A saw unit is screwed to the flat flange on its back. This part stands on a bracket's base plate and offers the face for that flange.

Datum: the base's top face and the first column of screws.
- Screws: M12, six columns at 0, 80, 160, 240, 320 and 400 mm, in rows 25 and 72 mm above the base. The threads are on the saw's side.
- The flange's lower edge hangs 5 mm above the base.
- The base reaches from well before the first column to 288 mm.
- Two stiffening ribs meet the back face at 40 and 200 mm.
- The saw is lowered into place from above. Its oil filler, a 40 mm tube, sticks out through this face at 120 mm, 62 mm up.
- Load: 3 kN at right angles to the face, 120 mm above the base, with crane jerks counted in.
- Outdoors; the saw is exchanged after crashes.
- 150 a year.

A flat plate gives the face, and it is welded to the base, so S355 cut by laser fits. The screw holes are drilled in a jig. On the saw's side the fillet weld must stay under the flange's edge, so its throat is 3 mm and it stands 4.2 mm high. That is enough: 3 kN × 120 mm, shared by the welds on both faces, 15 mm apart and 317 mm long, gives 76 N/mm, or 25 MPa in that throat.

It is 460 mm long, which leaves 30 mm beyond the end screws, and 95 mm high, which leaves 23 mm above the upper row. The last 142 mm or so run past the base's end. On the 317 mm that stand on the base, 3 kN × 120 mm bends the foot of a 15 mm plate to only 30 MPa, even without the ribs.

The filler decides the one unusual feature. A closed hole would stop the saw from coming down from above. So the plate has a slot, open at the top, 46 mm wide with a round bottom: 3 mm clear round the tube. Between the slot and the screw holes beside it 10 mm of plate remains.

The twelve holes are 13.5 mm, to let M12 screws find their threads.

The part in OpenSCAD (millimetres):

```openscad
// Bracket upright. The filler's neck drops into its notch.
//
// x runs along the plate, with the first column of screws at -30; y counts up from the base's top face, and z from the back face to the saw's.
// The heights in SAW_SCREWS and FILLER_Z count from a plane 200 below the base's top face, which is BRACKET_TOP.

$fn = 96;

CLEARANCE_M12 = 13.5;
PLATE_T = 20;
CHEEK_Z = 160;
BRACKET_Z = CHEEK_Z + PLATE_T;
BRACKET_TOP = BRACKET_Z + PLATE_T;
UPRIGHT_T = 15;
UPRIGHT_H = 95;
UPRIGHT_Y = [-60, 400];
SAW_SCREWS = [for (k = [0:5], z = [225, 272]) [-30 + 80 * k, z]];  // x, height
FILLER_Y = 90;
FILLER_Z = 262;
FILLER_HOLE = 46;

CORNER_R = 10;
MOUTH_R = 5;
eps = 0.01;

module outline() {
    hull() {
        translate([UPRIGHT_Y[0], 0])
            square([UPRIGHT_Y[1] - UPRIGHT_Y[0], UPRIGHT_H - CORNER_R]);
        for (x = [UPRIGHT_Y[0] + CORNER_R, UPRIGHT_Y[1] - CORNER_R])
            translate([x, UPRIGHT_H - CORNER_R])
                circle(CORNER_R);
    }
}

// A round-bottomed slot, open at the top, with a rounded mouth.
module notch() {
    radius = FILLER_HOLE / 2;
    floor_y = FILLER_Z - BRACKET_TOP;

    translate([FILLER_Y, floor_y])
        circle(radius);
    translate([FILLER_Y - radius, floor_y])
        square([FILLER_HOLE, UPRIGHT_H - floor_y + eps]);
    difference() {
        translate([FILLER_Y - radius - MOUTH_R, UPRIGHT_H - MOUTH_R])
            square([FILLER_HOLE + 2 * MOUTH_R, MOUTH_R + eps]);
        for (side = [-1, 1])
            translate([FILLER_Y + side * (radius + MOUTH_R), UPRIGHT_H - MOUTH_R])
                circle(MOUTH_R);
    }
}

linear_extrude(UPRIGHT_T)
    difference() {
        outline();
        notch();
        for (screw = SAW_SCREWS)
            translate([screw[0], screw[1] - BRACKET_TOP])
                circle(d = CLEARANCE_M12);
    }
```
